- Brings the light of a status lamp on a circuit board up through the top of a toy's case.
- Datum: the board's top, on the lamp's axis, Z up.
- Lamp: keep everything below Z 1.5 mm free.
- Case wall: Z 7.4 to 9.0, with a 2.8 mm hole split by the case's seam. It is ABS, held by bosses 18.6 mm to each side of the seam and by the end wall 13.4 mm from the lamp's axis. The guide is laid sideways into one half before the other closes.
- The light must show from above.
- A child may press on it with 30 N or pick at it; it must neither reach the lamp nor come out.
- Indoor use, one a product, 60,000 a year.

The hole is split, so the guide can have a collar on each side of the wall and needs no glue or snap. It is a clear polycarbonate rod, 2.6 mm across and 7.3 mm long, tough enough for a child's fingernail.

Both collars are 4.2 mm across and 1 mm thick. The gap between them is 1.82 mm for the 1.6 mm wall, so the guide drops in with 0.2 mm of play. The outer collar lands on the case, so a push goes into the wall, but the wall gives. The inner one stops it from being pulled out.

The rod's foot is at Z 2.8. Closer over the lamp it would catch more light, but it needs room to sink. At 30 N each half of the wall takes 15 N at its free edge. With ABS at 2,300 MPa its plate stiffness is 2,300 × 1.6³ / (12 × (1 − 0.35²)) = 895 N mm, so held by the bosses alone it would sag 0.168 × 15 × 18.6² / 895 = 0.97 mm; the end wall about halves that. With 0.1 mm of play the foot sinks some 0.6 mm, to Z 2.2, which is 0.7 mm above the lamp's room; even held by the bosses alone it would stop at Z 1.7. A foot at Z 1.8 would sink to Z 1.2, 0.3 mm into that room. The price is light: from a flat lamp 0.6 mm high the rod takes in 1.3² / (1.3² + 2.2²) = 26%, where a foot at Z 1.8 would take in 54%. Indoors that is enough to see. The guide lies in the mould's parting, because the two collars would lock it in a mould that opened along its axis. It is gated on the inner collar, out of sight.

The model, in CadQuery:

```python
"""Light guide. A clear rod over the status lamp, with a collar on each side of the case's top.

It is drawn along X with its foot at the origin; in place X points up, and the foot is 2.8 above the board's top.
"""

import cadquery as cq

CASE_HIGH = 40
CASE_MID = 8
CASE_WALL = 1.6
CASE_TOP = CASE_MID + CASE_HIGH / 2
BOARD_THICK = 1.2
BOARD_AT = 17.8
BOARD_TOP = BOARD_AT + BOARD_THICK
GUIDE_D = 2.6
GUIDE_COLLAR = 4.2
GUIDE_FOOT = BOARD_TOP + 2.8  # stays clear of the lamp when a push bends the case's top

top, under = CASE_TOP - GUIDE_FOOT + 0.1, CASE_TOP - CASE_WALL - GUIDE_FOOT - 0.12

result = (
    cq.Workplane("XY")
    .polyline([
        (0, 0), (top + 1, 0), (top + 1, GUIDE_COLLAR / 2), (top, GUIDE_COLLAR / 2), (top, GUIDE_D / 2), (under, GUIDE_D / 2),
        (under, GUIDE_COLLAR / 2), (under - 1, GUIDE_COLLAR / 2), (under - 1, GUIDE_D / 2), (0, GUIDE_D / 2),
    ])
    .close()
    .revolve(360, (0, 0, 0), (1, 0, 0))
)
```
